The supply lead of an off-road servo leaves through a notch in the case's end wall, which has to be closed against mud and splashes. Origin: the notch's outer lower edge; z up, in mm.

- The notch is 6 wide and 3.9 high, open at the bottom until a flat cover closes it at z 0.
- The wall is 2.05 thick at the middle. Its inner face is round, radius 7.5, and cut back to radius 8.1 over the lowest 0.85.
- Just inside, the cover has a raised lip 0.45 high, with an outer radius of 8.07 about the same axis. Round the lip runs a groove 1 wide and 0.45 deep with an O-ring of 0.6 cord, which passes under the notch.
- Three cores, each 1.25 across, lie side by side at 1.3 pitch, centred at z 2.
- Tugs on the lead may not pull the seal out or strain the solder joints.
- Temperature: -10 to +60 °C.
- Quantity: 1,500 a year.

Sealing an open notch needs something soft that the cover can squeeze, so this is a moulded NBR block. It is made 12% larger than the notch, 6.7 x 4.4 mm, and presses on all four sides once the cover is on, at the bottom on the cover's O-ring too.

The passage for the cores is 1.1 mm high against their 1.25 mm, so the rubber grips and seals them. The mould splits at the lead's height, and a side core forms the passage.

This grip alone does not keep a tug off the solder joints. Above and below the cores the rubber is squeezed from 3.27 to 2.65 mm in all, or 19%. At a stiffness of about 4 MPa that presses with 0.76 MPa on 16 mm² of lead, and at a friction of 0.5 it holds roughly 6 N, less than a hand's tug. So the cores are glued into the passage over its whole 4.5 mm with cyanoacrylate before they are soldered; their insulation is PVC, as this glue hardly holds on silicone. The glued rubber still gives: at a shear stiffness of about 1.3 MPa, with 21 mm² round the lead inside the wall and some 1.2 mm of rubber from there to the notch, a tug of 20 N shifts the cores by 0.9 mm. So they are also soldered with 1.5 mm of slack between grommet and board; without it the joints would take the pull first.

Inside the wall, a flange 8 mm wide and 0.9 mm thick follows the round face and stops the grommet from being pulled out. Outside, a nose of the same width and 1.6 mm long stops it from being pushed in and supports the lead where it bends.

A step 0.6 mm high at the inner lower edge clears the cover's lip.

The part in CadQuery (millimetres):

```python
"""Grommet. Slides up into the notch, where the cover squeezes it; its origin is the notch's outer lower edge."""

import cadquery as cq

STANDING = (False, True, False)
OUTPUT_X = 10.2
LENGTH = 39.5
WIDTH = 20
COVER_Z = 2.8
RECESS_R = 8.1
SENSOR_ROOM_R = 7.5
NOTCH_W, NOTCH_Z = 6, 6.7
GROMMET_W, GROMMET_TOP_Z, GROMMET_FLANGE_T, GROMMET_NOSE_L, GROMMET_NOSE_R = 8, 7.4, 0.9, 1.6, 0.8
GROMMET_OVERSIZE, GROMMET_STEP_H, PASSAGE_H = 1.12, 0.6, 1.1
WIRE_PITCH = 1.3
LEAD_Z = 4.8


def lead_passage():
    """The three cores' way through the grommet, in its own frame; it is lower than they are thick, and grips them. They are also glued in, against tugs."""
    return (
        cq.Workplane("YZ")
        .center(0, LEAD_Z - COVER_Z)
        .slot2D(2 * WIRE_PITCH + PASSAGE_H, PASSAGE_H)
        .extrude(WIDTH / 2, both=True)
    )


axis_x, inner_r = OUTPUT_X - LENGTH / 2, SENSOR_ROOM_R - GROMMET_FLANGE_T
height = GROMMET_TOP_Z - COVER_Z
axis = cq.Workplane("XY", origin=(axis_x, 0, 0))

neck = axis.box(
    -axis_x, NOTCH_W * GROMMET_OVERSIZE, (NOTCH_Z - COVER_Z) * GROMMET_OVERSIZE, centered=STANDING
).cut(axis.circle(inner_r).extrude(height))
flange = (
    axis.circle(SENSOR_ROOM_R)
    .circle(inner_r)
    .extrude(height)
    .intersect(axis.box(-axis_x, GROMMET_W, height, centered=STANDING))
)
nose = (
    cq.Workplane("XY")
    .box(GROMMET_NOSE_L, GROMMET_W, height, centered=STANDING)
    .edges("|Z and >X")
    .fillet(GROMMET_NOSE_R)
)
grommet = (
    neck.union(flange)
    .cut(axis.circle(RECESS_R).extrude(GROMMET_STEP_H))
    .union(nose)
    .cut(lead_passage())
)

result = grommet
```
